Job: lock the folding joint of a drone's arm by hand, in wet gloves, and hold it rigid in flight.

All distances run along the arm from the face where the joint's two halves butt.
- Inner half: 48.4 mm in diameter, with an external stub trapezoidal thread, 50 mm crest, 3 mm pitch and 15 degree flanks, from 9 to 20 mm behind the face. An O-ring of 51 mm outside diameter follows, on a 47 mm seat centred 21 mm behind. The half ends at 24 mm.
- Outer half: 48.4 mm in diameter and 19 mm long, with a flat shoulder at its end. A 40 mm tube continues from there.
- Unlocked, the part slides away along that tube.
- The halves must be drawn together with about 1,000 N at 10 N m.
- In flight the joint bends with up to 59 N m.
- Grit, spray and hose water reach it.

Yearly need: 2,400. A hose passes below: keep within 62 mm diameter.

I make this a union nut, turned from 6061-T6 and then fluted. It screws on the inner half, and a 3 mm lip pulls on the outer half's shoulder. The lip's 40.6 mm bore slides along the tube.

The length follows from the joint: 24 + 19 + 3 = 46 mm. The 48.5 mm bore leaves 0.05 mm all round, so the sleeve also splints the halves. If it had to carry the whole 59 N m alone, its thinner end would see 59,000 / 4,900 = 12 MPa.

The mouth is 50.3 mm wide and chamfered, so it passes over the thread and squeezes the O-ring. The internal thread starts 4.6 mm inside, beyond the ring, and a relief follows it for the tool to run out.

The outside is 55 mm. Twelve flutes, 0.9 mm deep, give the glove its grip. They stop where the wider mouth begins, which keeps at least 2.35 mm of wall along the barrel.

The part in build123d (millimetres):

```python
"""Lock sleeve. A union nut: it screws on the fork (the inner half), and its lip draws the tongue (the outer half) against it, with 1,000 N at 10 N m. Its bore splints both halves.
z = 0 is its mouth, 24 mm behind the face where the halves butt; z runs outward along the arm."""

import math
from build123d import *

def tan(a):
    return math.tan(math.radians(a))


HEAD_D, FORK_HEAD, TONGUE_HEAD = 48.4, 24, 19
LOCK_PITCH = 3
LOCK_FLANK, LOCK_FLOOR, LOCK_SEATED = 15, 1.35, 0.09  # its flanks; the width of its groove's floor; tight, the sleeve has taken up the backlash
SLEEVE_D, SLEEVE_LIP, SLEEVE_BORE = 55, 3, HEAD_D + 0.1
SLEEVE_L = FORK_HEAD + TONGUE_HEAD + SLEEVE_LIP
SLEEVE_MOUTH, SLEEVE_THREAD, SLEEVE_RELIEF, SLEEVE_LIP_D = 50.3, (4.6, 15), 4.5, 40.6
FLUTES, FLUTE_D, FLUTE_DEPTH, FLUTE_L = 12, 10, 0.9, 26
DOWN = (Align.CENTER, Align.CENTER, Align.MAX)


def half_section(points):
    """The sketch of a round piece, from (radius, z)."""
    with BuildSketch(Plane.XZ) as sketch:
        with BuildLine():
            Polyline(*points, close=True)
        make_face()
    return sketch.sketch


def helical_rib(section, pitch, start, turns):
    """A section (radius, z) wound right-handed from z = start, in half turns."""
    with BuildPart() as half_turn:
        sweep(half_section(section), Helix(pitch, pitch / 2, section[0][0], mode=Mode.PRIVATE), is_frenet=True)
    return [Pos(0, 0, start + i * pitch / 2) * Rot(0, 0, 180 * i) * half_turn.part for i in range(round(2 * turns))]


def lock_thread(root, crest, entry, end, rib_z):
    """From its chamfered entry to its end; a rib's middle crosses +x at rib_z, a little below both."""
    rise, inward = math.copysign(1, crest - root), math.copysign(1, end - entry)
    height = abs(crest - root)
    flank = [(root + rise * h, (LOCK_PITCH - LOCK_FLOOR) / 2 - h * tan(LOCK_FLANK)) for h in (-0.3, height)]
    with BuildPart() as blank:
        revolve(half_section([(root - rise, entry - inward), (crest + rise, entry + inward * (height + 1)), (crest + rise, end), (root - rise, end)]))
    ribs = helical_rib([(r, -z) for r, z in flank] + flank[::-1], LOCK_PITCH, rib_z, math.ceil((max(entry, end) - rib_z) / LOCK_PITCH + 0.3))
    return [solid for rib in ribs if (inside := rib & blank.part) for solid in inside.solids()]


FORK_RIB_Z = -20.5
SLEEVE_RIB_Z = FORK_RIB_Z + FORK_HEAD - LOCK_PITCH / 2 + LOCK_SEATED
SLEEVE_INSIDE = [(SLEEVE_MOUTH / 2 + 0.4, 0), (SLEEVE_MOUTH / 2, 1), *[(d / 2, SLEEVE_THREAD[1] + SLEEVE_RELIEF) for d in (SLEEVE_MOUTH, SLEEVE_BORE)],
                 *[(d / 2, SLEEVE_L - SLEEVE_LIP) for d in (SLEEVE_BORE, SLEEVE_LIP_D)], (SLEEVE_LIP_D / 2, SLEEVE_L)]
SLEEVE_OUTSIDE = [(SLEEVE_D / 2 - 0.8, 0), (SLEEVE_D / 2, 0.8), (SLEEVE_D / 2, SLEEVE_L - 1), (SLEEVE_D / 2 - 1, SLEEVE_L)]

with BuildPart() as part:
    revolve(half_section(SLEEVE_OUTSIDE + SLEEVE_INSIDE[::-1]))
    add(lock_thread(SLEEVE_MOUTH / 2, SLEEVE_BORE / 2, *SLEEVE_THREAD, SLEEVE_RIB_Z))
    with Locations((0, 0, SLEEVE_L)), PolarLocations((SLEEVE_D + FLUTE_D) / 2 - FLUTE_DEPTH, FLUTES):
        Cylinder(FLUTE_D / 2, FLUTE_L, align=DOWN, mode=Mode.SUBTRACT)

result = part.part
```
